A motor's rotor is stacked from thin steel sheets with magnets between its poles. Each pole is tied to two end plates by one of these parts. Ignore the sheets' thin ribs.

- The plates are 6 mm thick with their inner faces 144 mm apart. A 4 mm disc halfway between them gives a third support.
- The part runs parallel to the rotor's axis, 40 mm from it, through plates, disc and sheets.
- Holes are made to suit: 0.03 mm tight in the plates, 0.02 free in the disc, 0.1 free in the sheets.
- The nearest magnet pocket lies 5.8 mm from the part's centre line.
- At 2,000 rpm a pole pulls outward with up to 1,200 N, spread over its length. Peak torque adds 210 N sideways.
- Beyond each plate at least 15 mm is free.
- They are never taken out again.
- Needed: 24,000 a year.

Taken as a beam over two 72 mm spans, the part carries 8.3 N/mm. The moment at the middle support is 8.3 x 72² / 8 = 5.4 N m. At 8 mm diameter that is 107 MPa; at 6 mm it would be about 250, close to what plain C45 bears for long. At 8 mm the sheets keep 1.7 mm of steel between the rod's hole and the magnet pocket, so I stop there.

A plain round pin does the job. It is sawn from C45 bar, chamfered and ground without centres, because a 0.03 mm press fit needs a closer diameter than drawn bar offers.

The length is 162 mm: 156 over the plates and 3 mm proud at each end. The 0.5 mm chamfers then lie outside the plates, and the full 6 mm of each plate grips. Both ends are alike, so the rod can go in either way round.

The part in FreeCAD (millimetres):

```python
"""Rotor rod."""

import FreeCAD as App
import Part
from FreeCAD import Vector

FRONT_END = 80
RING_T = 20
STACK_L = 144
STACK_START = FRONT_END + RING_T
STACK_END = STACK_START + STACK_L
LEAD_IN = 0.5
ROD_D = 8
ROD_PROUD = 3
END_PLATE_T = 6
CORE_START, CORE_END = STACK_START - END_PLATE_T, STACK_END + END_PLATE_T
ROD_L = CORE_END - CORE_START + 2 * ROD_PROUD

rod = Part.makeCylinder(ROD_D / 2, ROD_L)
rod = rod.makeChamfer(LEAD_IN, [e for e in rod.Edges if isinstance(e.Curve, Part.Circle)])

result = rod
Part.show(result)
```
